A wall-side charging dock for a mobile robot needs a front wall that closes its bent steel cover and takes the robot's push of up to 115 N. Origin on the floor at mid-width, sizes in mm: the cover is 313 wide inside and 278.5 high, with upper corners of 68.5 radius. A contact block with a 60 x 60 body is centred at z = 115 and held by M4 screws 45 to each side. An M18 infrared beacon looks out at z = 177, a light bar's two thin wires pass at (60, 222), and an M4 earthing stud is needed at (-70, 190). A rubber pad and the light bar are stuck to the outside. It stands in clean rooms and is white like the cover; 200 yearly.

Since the cover already gives the dock its depth and stiffness, the front can be a flat plate. I cut it from 1.5 mm DC01, the same sheet as suits a bent cover, so the two weld evenly and take their powder coat together.

The outline follows the cover's inside with 0.05 mm of gap, so the plate locates itself and the weld has nothing to fill. Its lower edge stays 1.5 mm off the floor.

A 62 x 62 mm opening passes the contact block's body with 1 mm all round. Clinch nuts beside it take the block's screws from the front, so the block can be unscrewed without opening the dock. The beacon gets an 18.4 mm hole and the light's wires one of 8 mm. The earthing stud is pressed into a 4 mm hole.

With no bends or flanges, the outside stays flat for the glued pad and light.

The model, in FreeCAD:

```python
"""Dock front."""

import math

import FreeCAD as App
import Part
from FreeCAD import Vector

SONAR_D = 18
BEACON_Z = 177
CHARGE_Z = 115
DOCK_W = 316
DOCK_H = 280
DOCK_R = 70
DOCK_T = 1.5
DOCK_GAP = 1.5
LAMP_Z = 222
LAMP_LEAD_Y = 60
LAMP_HOLE = 8
COLLECTOR_BODY = (60, 60, 30)
COLLECTOR_SCREW = 45
EARTH_FRONT = (-70, 190)
CLINCH = {3: (4.2, 6.3, 1.5), 4: (5.4, 7.9, 2), 5: (6.4, 8.7, 2), 6: (8.7, 11, 4), 8: (10.5, 12.7, 5.5)}  # hole, body, high


def circles(*groups):
    """Cutters for round holes; each group is a diameter and its spots."""
    return [
        Part.makeCylinder(d / 2, DOCK_T + 2, Vector(-DOCK_T - 1, y, z), Vector(1, 0, 0))
        for d, where in groups
        for y, z in where
    ]


def dock_outline(inset, low):
    w = DOCK_W / 2 - inset
    top = DOCK_H - inset
    r = DOCK_R - inset
    k = r * (1 - math.sqrt(0.5))
    edges = [
        Part.LineSegment(Vector(0, -w, low), Vector(0, w, low)),
        Part.LineSegment(Vector(0, w, low), Vector(0, w, top - r)),
        Part.Arc(Vector(0, w, top - r), Vector(0, w - k, top - k), Vector(0, w - r, top)),
        Part.LineSegment(Vector(0, w - r, top), Vector(0, r - w, top)),
        Part.Arc(Vector(0, r - w, top), Vector(0, k - w, top - k), Vector(0, -w, top - r)),
        Part.LineSegment(Vector(0, -w, top - r), Vector(0, -w, low)),
    ]
    return Part.Face(Part.Wire([e.toShape() for e in edges]))


front = dock_outline(DOCK_T + 0.05, DOCK_GAP).extrude(Vector(-DOCK_T, 0, 0))

window_w = COLLECTOR_BODY[0] + 2
window_h = COLLECTOR_BODY[1] + 2
window = Part.makeBox(
    DOCK_T + 2, window_w, window_h,
    Vector(-DOCK_T - 1, -window_w / 2, CHARGE_Z - window_h / 2),
)
# the four edges through the plate
window = window.makeFillet(2, [e for e in window.Edges if abs(e.CenterOfMass.x + DOCK_T / 2) < 0.01])

holes = circles(
    (CLINCH[4][0], [(-COLLECTOR_SCREW, CHARGE_Z), (COLLECTOR_SCREW, CHARGE_Z)]),
    (4, [EARTH_FRONT]),
    (SONAR_D + 0.4, [(0, BEACON_Z)]),
    (LAMP_HOLE, [(LAMP_LEAD_Y, LAMP_Z)]),
)
front = front.cut([window] + holes)

result = front
Part.show(result)
```
